This panel closes the left side of a small outdoor machine's body and carries its battery holder. 100 a year.

Datum: middle of the panel's lower edge, on its inner face; x along the machine, z up.
- The body it closes is 132 long (x ±66) and 94 high.
- Two frames behind it have M4 threads at x ±44 and ±57.5, z 18 and 75.5.
- Each frame has a locating peg, 5 in diameter and 3 long, at x ±51, z 46.
- The battery holder lies flat on the outer face. Its M4 screws sit at x ±24, z 24 and 62.
- Two battery wires of 3.8 pass at x ±12, z 10.5, with their terminals.
- Battery: 0.6 kg, centre of mass 37 outside the outer face.
- Behind the holder's screws, 10 mm is free.
- Sun, rain and wet grass.

The panel is a flat plate with a few local features, so filament printing does it cheaply, lying on its outer face. ASA stands up to sun.

It is 5 mm thick. That takes the countersunk heads of eight M4 screws flush and leaves 1.75 mm behind the peg sockets, which are 5.3 mm wide and 3.25 deep.

The battery's 6 N at 37 mm pulls on the holder's upper screws with only 6 × 37/38 = 6 N. The thread depth is the real question: an M4 insert with room for the screw's end needs 8.5 mm, more than the plate has. Four 11 mm bosses therefore stand 5 mm out of the inner face, within the free 10, and keep the holes closed at the bottom.

The wires get two 8 mm holes. A 0.5 mm chamfer breaks the outer edges.

CAD program (build123d, mm):

```python
"""Left panel, drawn where it sits in the machine: the brief's datum is at (0, 78.5, 122), and the outer face looks toward +y."""

from build123d import *

PEG_D, PEG_PLAY = 5, 0.3  # pegs that locate the printed pieces on each other
MID_X, MID_Y, BELLY, TOP = 66, 83.5, 122, 216
PANEL_T = 5
FRAME_Y = MID_Y - PANEL_T
SCREW_XS = (44, 57.5)
SCREW_ZS = (140, 197.5)
PANEL_PEG_X = 51
PANEL_PEG_Z = 168
PANEL_PEG_L = 3
CONTACT_Z = 132.5
BLADE_X = 12
HOLDER_T = 3.5
SUNK_HEAD = {3: 6.72, 4: 8.96}
INSERT = {3: 5, 4: 6, 5: 7}
CLEAR = {3: 3.4, 4: 4.5, 5: 5.5}
SIDES = (-1, 1)
DOWN = (Align.CENTER, Align.CENTER, Align.MAX)
CUT = Mode.SUBTRACT


def at(x, y, z, way=(0, 0, 1)):
    """A place whose z axis points out of the work."""
    return Location(Plane((x, y, z), z_dir=way))


def sunk(places, depth):
    return [place * Pos(0, 0, -depth) for place in places]


def block(xs, ys, zs, mode=Mode.ADD):
    with Locations([(sum(xs) / 2, sum(ys) / 2, sum(zs) / 2)]):
        Box(abs(xs[1] - xs[0]), abs(ys[1] - ys[0]), abs(zs[1] - zs[0]), mode=mode)


def bosses(places, d, depth):
    with Locations(*places):
        Cylinder(d / 2, depth, align=DOWN)


def holes(places, d, depth):
    with Locations(*places):
        Cylinder(d / 2, depth, align=DOWN, mode=CUT)


def lead_in(places, d, size=0.4):
    with Locations(*places):
        Cone(d / 2, d / 2 + size, size, align=DOWN, mode=CUT)


def insert_seats(places, m):
    holes(places, m + 1, INSERT[m] + 2.5)


def countersinks(places, m, depth):
    holes(places, CLEAR[m], depth)
    lead_in(places, CLEAR[m], (SUNK_HEAD[m] - CLEAR[m]) / 2)


PANEL_SCREWS = [at(end * x, side * MID_Y, z, (0, side, 0)) for end in SIDES for side in SIDES for x in SCREW_XS for z in SCREW_ZS]
PANEL_PEGS = [at(end * PANEL_PEG_X, side * (FRAME_Y + PANEL_PEG_L), PANEL_PEG_Z, (0, side, 0)) for end in SIDES for side in SIDES]
HOLDER_SCREWS = [at(end * 24, MID_Y + HOLDER_T, z, (0, 1, 0)) for end in SIDES for z in (146, 184)]


def side_panel(side):
    with BuildPart() as panel:
        block((-MID_X, MID_X), (side * FRAME_Y, side * MID_Y), (BELLY, TOP))
        chamfer(panel.faces().sort_by(Axis.Y)[-1 if side > 0 else 0].edges(), 0.5)
        countersinks([p for p in PANEL_SCREWS if p.position.Y * side > 0], 4, PANEL_T)
        sockets = [p * Rot(180, 0, 0) for p in sunk(PANEL_PEGS, PANEL_PEG_L) if p.position.Y * side > 0]
        holes(sockets, PEG_D + PEG_PLAY, PANEL_PEG_L + 0.25)
        lead_in(sockets, PEG_D + PEG_PLAY)
    return panel.part


with BuildPart() as panel:
    add(side_panel(1))
    seats = sunk(HOLDER_SCREWS, HOLDER_T)
    bosses(sunk(seats, 1), 11, 9)
    insert_seats(seats, 4)
    holes([at(side * BLADE_X, MID_Y, CONTACT_Z, (0, 1, 0)) for side in SIDES], 8, PANEL_T)

result = panel.part
```
